This housing is the elbow end of a robot's forearm, 100 a year: it turns between two arm plates 66 mm apart and holds the gearmotor that rolls the wrist. With the elbow axis as origin and z along it, x along the forearm, each side meets a hub at z = ±32 with three M5 screws and three 6 mm dowels, 8 mm proud, on a 34 mm circle, one hub driving with up to 12 Nm; the forearm tube meets it at x = 47 with M4 screws at y = ±12, z = ±26.5 and two 4 mm dowels at y = 0, z = ±26.5. The gearmotor is 42.3 mm square and 70 mm long, with a 25 mm pilot, four M3 threads on a 34 mm circle and an 18 mm shaft that must fill a coupling hub from x = 48 to 59; a lid closes the back, with M3 screws at y = 26.5, z = 13 and at y = -26.5, z = -13, and a pad on the arm's beam, about 48 mm from the axis, stops the fold. A 6 x 3 mm magnet, glued in flush with the side at z = -32 at x = 19.6, y = -31.4, faces the home switch on the arm plate 3 degrees before that stop.

The shaft has to end at x = 59, so the gearbox's face lies at x = 41 and the front wall is 6 mm thick. The gearmotor then reaches back to x = -29, across the elbow axis, and goes in from behind before the lid closes the opening at x = -30.

The bay is 43.5 mm wide, which leaves side walls of 10.25 mm for the hubs. They hold M5 inserts and three radial slots for the dowels, which centre each hub although hole spacings vary between prints. At 12 Nm each dowel presses with 12 / (3 x 0.017) = 235 N, about 5 MPa on 6 x 8 mm.

Outside, a barrel of 45 mm radius turns clear of the beam and tapers to a front face 66 mm deep. Heat-set inserts there take the tube's screws, and a slot below passes the motor's lead with its plug.

It is printed in PETG on its front wall, with the bay open above, so the bay needs no support.

CAD program (CadQuery, mm):

```python
"""Elbow housing. The roll drive goes in from behind, and is screwed to the front wall."""

import math
import cadquery as cq

HOME_ELBOW = -122  # where the magnet faces its switch, at one end of the travel
ROLL_MOTOR_PILOT, ROLL_MOTOR_THREAD, ROLL_MOTOR_CIRCLE = 25, 3, 34  # NEMA 17
CLEARANCE = {3: 3.4, 4: 4.5, 5: 5.5, 6: 6.6}
INSERT_LENGTH = {3: 4, 4: 6, 5: 8}
DOWEL_LENGTH = {4: 10, 6: 16}  # ISO 2338
SLOT_FLOAT = 1
PRESS = 0.04
GLUE_PLAY = 0.1
MAGNET_D = 6
MAGNET_HEIGHT = 3
LEAD_IN = 0.5
BLOCK_HALF = 34
SIDE_PLATE = 10
HUB_CIRCLE = 34
BEAM_HALF = 33
ELBOW_SENSE_R = 37
HOUSING_R, HOUSING_END, HOUSING_DEPTH, HOUSING_HALF = 45, 47, 33, 32
HOUSING_WALL, HOUSING_BACK, MOTOR_BAY = 6, -30, 21.75
ROLL_LEAD_Y = -28.5
SHOULDER_SEAM = BLOCK_HALF + SIDE_PLATE
JOURNAL = SHOULDER_SEAM - BEAM_HALF  # the same at the elbow


def block(x0, x1, y0, y1, z0, z1):
    return cq.Workplane("XY", origin=(x0, y0, z0)).box(x1 - x0, y1 - y0, z1 - z0, centered=False)


def insert_depth(d, length, grip):
    """Holes for heat-set inserts, 1 deeper than insert and screw."""
    return max(grip + INSERT_LENGTH[d], length) + 1 - grip


def housing_skin():
    """The elbow's barrel, tapering to the face that takes the tube."""
    turn = math.atan2(HOUSING_DEPTH, HOUSING_END) + math.acos(HOUSING_R / math.hypot(HOUSING_END, HOUSING_DEPTH))
    x, y = HOUSING_R * math.cos(turn), HOUSING_R * math.sin(turn)
    return (
        cq.Workplane("XY")
        .moveTo(x, -y)
        .lineTo(HOUSING_END, -HOUSING_DEPTH)
        .lineTo(HOUSING_END, HOUSING_DEPTH)
        .lineTo(x, y)
        .threePointArc((-HOUSING_R, 0), (x, -y))
        .close()
        .extrude(HOUSING_HALF, both=True)
        .faces("|Z")
        .edges("not >X")
        .fillet(3)
    )


def hub_holes(side):
    """Insert holes, and radial slots for three dowels, which centre a hub and share its torque."""
    hub = cq.Plane(origin=(0, 0, side * HOUSING_HALF), xDir=(1, 0, 0), normal=(0, 0, -side))
    inserts = (
        cq.Workplane(hub)
        .polarArray(HUB_CIRCLE / 2, -45, 360, 3)
        .circle((5 + 1) / 2)
        .extrude(insert_depth(5, 20, JOURNAL + 1))
    )
    slots = (
        cq.Workplane(hub)
        .polarArray(HUB_CIRCLE / 2, -105, 360, 3)
        .slot2D(SLOT_FLOAT + 6, 6)
        .extrude(DOWEL_LENGTH[6] - 8 + 0.5)
    )
    rims = (
        cq.Workplane(hub)
        .polarArray(HUB_CIRCLE / 2, -105, 360, 3)
        .slot2D(SLOT_FLOAT + 6 + 2 * LEAD_IN, 6 + 2 * LEAD_IN)
        .extrude(LEAD_IN, taper=45)
    )
    return inserts, slots, rims


front, back = HOUSING_END - HOUSING_WALL, -HOUSING_R - 1
upper = [(front, HOUSING_DEPTH - 6), (10, HOUSING_R - 7), (-8, HOUSING_R - 7), (-25, MOTOR_BAY), (HOUSING_BACK, MOTOR_BAY), (HOUSING_BACK, HOUSING_R), (back, HOUSING_R)]
bay = (
    cq.Workplane("XY")
    .polyline(upper + [(x, -y) for x, y in reversed(upper)])
    .close()
    .extrude(MOTOR_BAY, both=True)
)
housing = (
    housing_skin()
    .cut(bay)
    .cut(block(HOUSING_BACK, 0, -27, 0, -7, 7))  # passes the motor's plug
    .cut(block(HOUSING_END - 25, HOUSING_END, -HOUSING_R, ROLL_LEAD_Y + 2.5, -4, 4))  # passes the motor's lead with its plug
)

# roll motor, tube inserts and tube dowels, all from the front face
r = ROLL_MOTOR_CIRCLE / 2
housing = (
    housing.copyWorkplane(cq.Workplane("YZ", origin=(HOUSING_END, 0, 0)))
    .pushPoints([(0, 0)])
    .hole(ROLL_MOTOR_PILOT + 0.3, HOUSING_WALL)
    .pushPoints([(r, 0), (0, r), (-r, 0), (0, -r)])
    .cskHole(CLEARANCE[ROLL_MOTOR_THREAD], 2.24 * ROLL_MOTOR_THREAD, 90, HOUSING_WALL + 0.5)
    .pushPoints([(y, z) for y in (-12, 12) for z in (-26.5, 26.5)])
    .hole(4 + 1, insert_depth(4, 70, 63))
    .pushPoints([(0, -26.5), (0, 26.5)])
    .hole(4 - PRESS, 5)
)

for side in (1, -1):
    for holes in hub_holes(side):
        housing = housing.cut(holes)

back_inserts = (
    cq.Workplane("YZ", origin=(HOUSING_BACK, 0, 0))
    .pushPoints([(-26.5, -13), (26.5, 13)])
    .circle((3 + 1) / 2)
    .extrude(insert_depth(3, 8, 3))
)
magnet_angle = math.radians(180 - HOME_ELBOW)
magnet_pocket = (
    cq.Workplane("XY", origin=(0, 0, -HOUSING_HALF - 1))
    .moveTo(ELBOW_SENSE_R * math.cos(magnet_angle), ELBOW_SENSE_R * math.sin(magnet_angle))
    .circle((MAGNET_D + GLUE_PLAY) / 2)
    .extrude(MAGNET_HEIGHT + 1)
)

result = housing.cut(back_inserts).cut(magnet_pocket)
```
